Under the body of a spraying drone stand four splayed legs, which also carry the tank. This fitting joins one leg to the body. Datum: the point where the leg's axis meets the body's underside.

- Body: 2.5 mm aluminium plate with 4.5 mm holes on 48 mm (across the drone) by 13 mm.
- Leg: 18 mm carbon tube, leaning 20° outward from upright. Its end is 7.4 mm down its axis. A 3.4 mm hole crosses it fore and aft, 16 mm down.
- A battery pack passes 33 mm inboard.
- Hard landing: 272 N upward on the skid, 189 mm outboard and 520 mm below.
- In flight the leg pulls down with about 235 N.
- The leg must come out for repair.
- Mud and spray; 1,200 a year.

The landing load makes 272 N x 189 mm = 51 N m at the foot. That asks for a wide foot and a deep bore in one solid piece, so it is milled from 25 mm 6061-T6 plate, with its slanted outline cut first.

- **Foot:** 58 x 25 mm and 8 mm thick, tapped M4. It reaches 29 mm inboard, clear of the pack. Prying over its edge, the landing pulls about 410 N on each of the two far screws.
- **Bore:** 18.1 mm, about 40 mm deep along the leg.
- **Collar:** 24 mm round, slit 1.5 mm wide and closed by one M3 screw, which takes out the play. The saw reaches 4 mm into the blind bore, so that the slit is long enough to close.
- **Through bolt:** it crosses the unslit block 16 mm down, so the flight pull doesn't rest on friction.

The model, in FreeCAD:

```python
"""Leg socket."""

import FreeCAD as App
import Part
from FreeCAD import Vector
from math import cos, radians, sin, tan

CLEAR = {3: 3.4, 4: 4.5}  # clearance holes, ISO 273
INSIDE_R = 5.2  # inside corners of the milled fittings
ARM_Z = 560
PLATE_T = 2.5
ROOT_H = 45
FLOOR_Z = ARM_Z - ROOT_H / 2
BELLY_Z = FLOOR_Z - PLATE_T
EDGE = 0.5  # lead-in chamfers
LEG_L = 535
SPLAY = 20
FOAM_D = 30
SKID_Z = FOAM_D / 2
GRIP_D, GRIP_BORE = 24, 18.1  # the slit collar: outside, bore
EAR_W, EAR_R, EAR_CORNER, PINCH_R = 12, 19, 1.5, 15.5
SLIT_W, SLIT_SAW, BLIND_REACH = 1.5, 40, 4  # in a blind collar the saw reaches further in, so that the slit is long enough to close
BLIND_SLIT_R = GRIP_BORE / 2 - BLIND_REACH + SLIT_SAW / 2
BLOCK_W = 25
TEE_FLOOR = 11
FOOT_L, FOOT_T, FOOT_HOLES = 58, 8, (48, 13)
SOCKET_NECK, SOCKET_L, SOCKET_SCREW, SOCKET_SLIT, SOCKET_BOLT = 20, 48, 41, 35, 16


def along_leg(z):
    return (z - SKID_Z) / cos(radians(SPLAY))


SOCKET_FLOOR = along_leg(BELLY_Z) - TEE_FLOOR - LEG_L


def mirrored(points):
    return [(s * x, y) for x, y in points for s in (1, -1)]


def corners(width, length):
    return mirrored([(width / 2, length / 2), (width / 2, -length / 2)])


def cut_pinch_hole(part, place):
    """An M3 screw across a slit: clear on the side that the place's z points to, tapped on the other."""
    clear = Part.makeCylinder(CLEAR[3] / 2, EAR_W)
    tapped = Part.makeCylinder(3 / 2, EAR_W, Vector(0, 0, 0), Vector(0, 0, -1))
    for tool in (clear, tapped):
        part = part.cut(tool.transformed(place.toMatrix()))
    return part


def cut_slit(part, place, x, start, end):
    """What a slitting saw leaves when its centre runs from start to end."""
    r, y = SLIT_SAW / 2, -SLIT_W / 2
    a, b = Vector(x - r, y, end), Vector(x + r, y, end)
    c, d = Vector(x + r, y, start), Vector(x - r, y, start)
    kerf = Part.Wire([
        Part.Arc(a, Vector(x, y, end - r), b).toShape(),
        Part.LineSegment(b, c).toShape(),
        Part.Arc(c, Vector(x, y, start + r), d).toShape(),
        Part.LineSegment(d, a).toShape(),
    ])
    tool = Part.Face(kerf).extrude(Vector(0, SLIT_W, 0))
    return part.cut(tool.transformed(place.toMatrix()))


def collar(z, length):
    """The ring round an 18 mm tube with its pinch ear toward +x."""
    ring = Part.makeCylinder(GRIP_D / 2, length, Vector(0, 0, z))
    ear = Part.makeBox(EAR_R, EAR_W, length, Vector(0, -EAR_W / 2, z))
    body = ring.fuse(ear).removeSplitter()

    def upright_edges(low, high):
        return [e for e in body.Edges
                if abs(e.CenterOfMass.z - z - length / 2) < 0.01
                and abs(abs(e.CenterOfMass.y) - EAR_W / 2) < 0.01
                and low < e.CenterOfMass.x < high]

    body = body.makeFillet(INSIDE_R, upright_edges(0, GRIP_D / 2))
    return body.makeFillet(EAR_CORNER, upright_edges(GRIP_D / 2 + INSIDE_R, EAR_R + 1))


def cut_bore(part, mouth, depth):
    """The seat of an 18 mm tube, going in against the z of its mouth, with its lead-in."""
    bore = Part.makeCylinder(GRIP_BORE / 2, depth, Vector(0, 0, -depth))
    lead_in = Part.makeCone(GRIP_BORE / 2, GRIP_BORE / 2 + EDGE, EDGE, Vector(0, 0, -EDGE))
    for tool in (bore, lead_in):
        part = part.cut(tool.transformed(mouth.toMatrix()))
    return part


def pinch(z):
    return App.Placement(Vector(PINCH_R, 0, z), App.Rotation(Vector(1, 0, 0), -90))


SOCKET_AXIS = App.Placement(Vector(0, 0, 0), App.Rotation(Vector(0, 1, 0), 180 - SPLAY))  # z runs down the leg, and the ear points inboard


def leg_socket_body():
    """Foot and slanted block, seen along the skid."""
    a = radians(SPLAY)
    y = -BLOCK_W / 2
    inboard = -BLOCK_W / 2 - (EAR_R - GRIP_D / 2)
    outboard = BLOCK_W / 2

    def under_foot(side):
        return Vector(side / cos(a) + FOOT_T * tan(a), y, -FOOT_T)

    def block_end(side):
        return Vector(side * cos(a) + SOCKET_L * sin(a), y, side * sin(a) - SOCKET_L * cos(a))

    points = [
        Vector(-FOOT_L / 2, y, 0),
        Vector(-FOOT_L / 2, y, -FOOT_T),
        under_foot(inboard),
        block_end(inboard),
        block_end(outboard),
        under_foot(outboard),
        Vector(FOOT_L / 2, y, -FOOT_T),
        Vector(FOOT_L / 2, y, 0),
    ]
    body = Part.Face(Part.makePolygon(points + points[:1])).extrude(Vector(0, BLOCK_W, 0))

    def cross_edges():
        return [e for e in body.Edges
                if abs(e.CenterOfMass.y) < 0.01 and abs(e.CenterOfMass.z + FOOT_T) < 0.01]

    body = body.makeFillet(INSIDE_R, [e for e in cross_edges() if abs(e.CenterOfMass.x) < FOOT_L / 2 - 1])
    return body.makeFillet(EAR_CORNER, [e for e in cross_edges() if abs(e.CenterOfMass.x) > FOOT_L / 2 - 1])


socket = leg_socket_body()
waste = Part.makeCylinder(FOOT_L / 2, SOCKET_L, Vector(0, 0, SOCKET_NECK))
waste = waste.cut(collar(SOCKET_NECK, SOCKET_L))
socket = socket.cut(waste.transformed(SOCKET_AXIS.toMatrix()))

mouth = SOCKET_AXIS * App.Placement(Vector(0, 0, SOCKET_L), App.Rotation())
socket = cut_bore(socket, mouth, SOCKET_L - SOCKET_FLOOR)
socket = cut_pinch_hole(socket, SOCKET_AXIS * pinch(SOCKET_SCREW))
socket = cut_slit(socket, SOCKET_AXIS, BLIND_SLIT_R, SOCKET_L + SLIT_SAW, SOCKET_SLIT)

bolt = Part.makeCylinder(CLEAR[3] / 2, 2 * BLOCK_W, Vector(0, -BLOCK_W, SOCKET_BOLT), Vector(0, 1, 0))
socket = socket.cut(bolt.transformed(SOCKET_AXIS.toMatrix()))
for x, y in corners(*FOOT_HOLES):
    socket = socket.cut(Part.makeCylinder(4 / 2, FOOT_T + 2, Vector(x, y, -FOOT_T - 2)))

result = socket.removeSplitter()
Part.show(result)
```
